- Inside the lamp house of a spectrophotometer, it holds the concave mirror that images the lamp's filament on the entrance slit.
- Datum: the instrument's steel floor, straight below the middle of the mirror's front face; x points the way the mirror faces.
- Mirror: glass, 25 mm across, 4 mm thick, 6 g, its centre 53.5 mm up.
- Filament and slit lie 50 and 75 mm away, 12 degrees to either side of x. The lamp's own foot lets the filament be set 2 mm higher or lower.
- The floor offers two M3 threads, at x 11 mm and 8 mm to each side.
- A hood's wall stands 12.5 mm behind the mirror's face, skewed by 12 degrees; its roof is 73 mm up.
- The fitter must be able to move the mirror 1.5 mm along x and correct its aim.
- Surroundings: a 10 W halogen lamp, hot air, and stray light to be kept down.
- Make 3,000 a year.

With a 6 g mirror the load is only 0.06 N. What counts is that the mirror stays where the fitter sets it, close to a hot lamp. Folded steel, 1.5 mm thick, does that and is unharmed by the heat. It is laser cut, bent once and blackened to keep stray light down.

The upright stands with its front 4 mm behind the datum, so the mirror bonded to it has its face in place. It is 26 mm wide and 66 mm high, and so backs the whole glass.

The foot runs forward, under the beam. It needs 23.5 mm from the upright's back, and the hood leaves only about 12.5 mm behind the mirror's face.

Two slots, 6 x 3.4 mm, lie along x. An M3 screw can move 1.5 mm either way in them, which sets the focus; moved unequally, they turn the mirror and set its aim sideways. They can't tip it up or down: a bend that is 1 degree out puts the image 2.6 mm too high or too low at the slit, and the fitter corrects that by moving the lamp 1.75 mm in height. The bend's inside radius is one thickness.

The model, in CadQuery:

```python
"""Condenser mount."""

import cadquery as cq

SHEET = 1.5
RIM = 15
BEAM_Z = 70
MIRROR_D = 25
MIRROR_T = 4
MOUNT_W = 26
MOUNT_SCREWS = [(11, -8), (11, 8)]
FLOOR = RIM + SHEET

seat_z = FLOOR
room = 0

back = -MIRROR_T - room - SHEET
top = BEAM_Z - seat_z + MIRROR_D / 2
bend = 2 * SHEET  # outside radius

mount = (
    cq.Workplane("XZ")
    .moveTo(back, top)
    .lineTo(back, bend)
    .tangentArcPoint((bend, -bend))
    .lineTo(18, 0)
    .lineTo(18, SHEET)
    .lineTo(back + bend, SHEET)
    .tangentArcPoint((SHEET - bend, bend - SHEET))
    .lineTo(back + SHEET, top)
    .close()
    .extrude(MOUNT_W / 2, both=True)
)
slots = (
    cq.Workplane("XY")
    .pushPoints(MOUNT_SCREWS)
    .slot2D(6, 3.4)  # sets focus and aim
    .extrude(SHEET)
)

result = mount.cut(slots)
```
